When a survey boat fails on the water, a rescue boat tows it home by this point on its foredeck.

- It takes a 10 mm rope, passed through by hand.
- Pull: 150 N straight ahead, level with the deck.
- Deck: flat ASA, 2.7 mm thick. On top, the free flat reaches 19.7 mm aft and 38 mm forward of the part's centre. Underneath, it ends 17 mm forward, at the flange that joins the deck to the hull.
- The underside can be reached only until the deck is bonded to the hull; after that the part must stay tight for the boat's life.
- Fresh and salt water.
- 120 a year.

A U of 6 mm rod in 316 stainless needs no welding: thread both ends of a straight rod, then bend it once. So there is no weld to corrode.

The legs are 24 mm apart, so 18 mm stays open between them, and the inside of the arc is 15 mm above the deck. A 10 mm rope passes easily.

Each leg is threaded for 18 mm, from 14 mm below the deck's face to 4 mm above it. That takes a thin nut on top and a large washer with a locknut below, which clamp the deck between them. Nuts alone would not stay tight: ASA creeps under the clamp, and water can follow the threads through the deck's 6.6 mm holes. So the legs, nuts and washers must be bedded in polyurethane sealant, which fills the holes and locks the threads.

The weakest section is the thread just above the upper nut. Each leg carries 75 N up to 15 mm higher: 1,125 N mm on a root of 4.77 mm (10.7 mm³) gives 105 MPa, about half the yield of 316.

The part in CadQuery (millimetres):

```python
"""Bow eye."""

import cadquery as cq

EYE_ROD = 6
EYE_R = 12
EYE_RISE = 6
EYE_SHANK = 14

path = (
    cq.Workplane("XZ")
    .moveTo(-EYE_R, -EYE_SHANK)
    .lineTo(-EYE_R, EYE_RISE)
    .threePointArc((0, EYE_RISE + EYE_R), (EYE_R, EYE_RISE))
    .lineTo(EYE_R, -EYE_SHANK)
)

eye = (
    cq.Workplane("XY", origin=(-EYE_R, 0, -EYE_SHANK))
    .circle(EYE_ROD / 2)
    .sweep(path)
)

result = eye
```
